A generator's two wheels each turn on a fixed 19.05 mm axle, and this part joins the wheel's pressed rim to its two plain bearings; 40,000 are needed a year. The rim has a 29.0 mm centre hole, and its middle plane lies 66 mm from the hub's inner end; each bearing has a 25.4 mm seat that enters 16 mm, a 2.5 mm end flange, and two opposite pips 10 mm in from the hub's end, 4.3 mm across and 0.7 mm high, which must lock it in place. Between the axle's end stops there is 96.5 mm for hub and flanges, with some end play, and the rim brings 2,190 N at worst, in mud and rain.

A plain length of S235 tube does this job: 28.575 mm outside, with a 1.6 mm wall. It slides through the rim's hole with 0.4 mm to spare and can be welded there, and its bore takes the bearings directly.

The two flanges leave 91.5 mm, so a 90 mm hub has 1.5 mm of end play. Using nearly all the room sets the bearings far apart, which limits the wheel's wobble.

With supports 8 mm in from each end, 2,190 N at the rim gives 28 Nm and a stress of 28,000 / 866 = 32 MPa.

Two 5 mm cross-holes, 10 mm from each end, go through both walls and receive the pips. The tube is sawn, drilled, tumbled to remove burrs, and painted after welding.

CAD program (CadQuery, mm):

```python
"""Hub."""

import cadquery as cq

HUB_D = 28.575
HUB_WALL = 1.6
HUB_L = 90
PIP_Z = 10
PIP_HOLE = 5

result = (
    cq.Workplane("XY")
    .circle(HUB_D / 2)
    .circle(HUB_D / 2 - HUB_WALL)
    .extrude(HUB_L)
)

pip_holes = (
    cq.Workplane("XZ")
    .pushPoints([(0, z) for z in (PIP_Z, HUB_L - PIP_Z)])
    .circle(PIP_HOLE / 2)
    .extrude(HUB_D, both=True)
)

result = result.cut(pip_holes)
```
